- Keeps dirt off a grease nipple on outdoor machinery, and must not get lost while the nipple is in use.
- Nipple (datum: its seat, z = 0): 11 mm hexagon up to z = 3, then a neck that narrows from 6 to 4.9 mm by z = 4.4. A 6.5 mm bead lies at z = 6.8 to 7.9, and the tip is at z = 10.5.
- The grease gun's coupler grips the bead, which must be free when the cap is open.
- Pulled off and pushed on by hand, with gloves, at -20 to +70 °C.
- Height: 16 mm over the seat at most.
- 4,800 a year.

It has to stretch over a bead and bend at every greasing, so it is one piece of TPE, injection moulded: a hood, an eye and a strap that joins them.

The eye, 1 mm thick with a 5.6 mm hole, sits round the neck on top of the hexagon. The 6.5 mm bead keeps it there when the hood is off. The strap is 2.5 mm wide and 1 mm thick, and loops out to 13 mm from the axis, which gives it length to bend.

The hood is bored 6.6 mm, to pass the bead. A small inner lip of 6.1 mm snaps in under the bead and holds it. That lip is the only undercut inside the hood, and it is small enough to strip off the core pin.

A rim 13 mm across at the top, against 9 mm for the hood, gives gloved fingers something to pull. The top is at 15 mm, and the inside leaves 3 mm over the nipple's tip.

CAD program (OpenSCAD, mm):

```openscad
// Nipple cap.

$fn = 96;

NIPPLE_HEX = 3;
HOOD_D = 9;
HOOD_BORE = 6.6;
HOOD_LIP = 6.1;
HOOD_Z = 5;
HOOD_TOP = 15;
HOOD_RIM_D = 13;
HOOD_RIM_T = 1.5;
EYE_D = 14;
EYE_BORE = 5.6;
STRAP_W = 2.5;
STRAP_T = 1;
STRAP_X = 7;
TAB_X = 9;

rim_z = HOOD_TOP - HOOD_RIM_T;
loop = HOOD_TOP - NIPPLE_HEX;

module slot(height) {
    hull()
        for (x = [-STRAP_X, STRAP_X])
            translate([x, 0]) circle(d = height);
}

module strap_profile() {
    translate([0, NIPPLE_HEX + loop / 2])
        intersection() {
            difference() {
                slot(loop);
                slot(loop - 2 * STRAP_T);
            }
            translate([0, -loop]) square([STRAP_X + loop, 2 * loop]);
        }
    translate([-TAB_X, NIPPLE_HEX]) square([TAB_X, STRAP_T]);
}

module bore() {
    rotate_extrude()
        polygon([
            [0, 0],
            [EYE_BORE / 2, 0],
            [EYE_BORE / 2, NIPPLE_HEX + STRAP_T],
            [HOOD_BORE / 2, HOOD_Z],
            [HOOD_LIP / 2, HOOD_Z + 0.5],
            [HOOD_LIP / 2, HOOD_Z + 1.1],
            [HOOD_BORE / 2, HOOD_Z + 1.7],
            [HOOD_BORE / 2 - 0.1, rim_z],
            [0, rim_z]
        ]);
}

difference() {
    union() {
        rotate([90, 0, 0])
            linear_extrude(height = STRAP_W, center = true)
                strap_profile();
        translate([0, 0, NIPPLE_HEX]) cylinder(d = EYE_D, h = STRAP_T);
        translate([0, 0, HOOD_Z]) cylinder(d = HOOD_D, h = rim_z - HOOD_Z);
        translate([0, 0, rim_z]) cylinder(d = HOOD_RIM_D, h = HOOD_RIM_T);
    }
    bore();
}
```
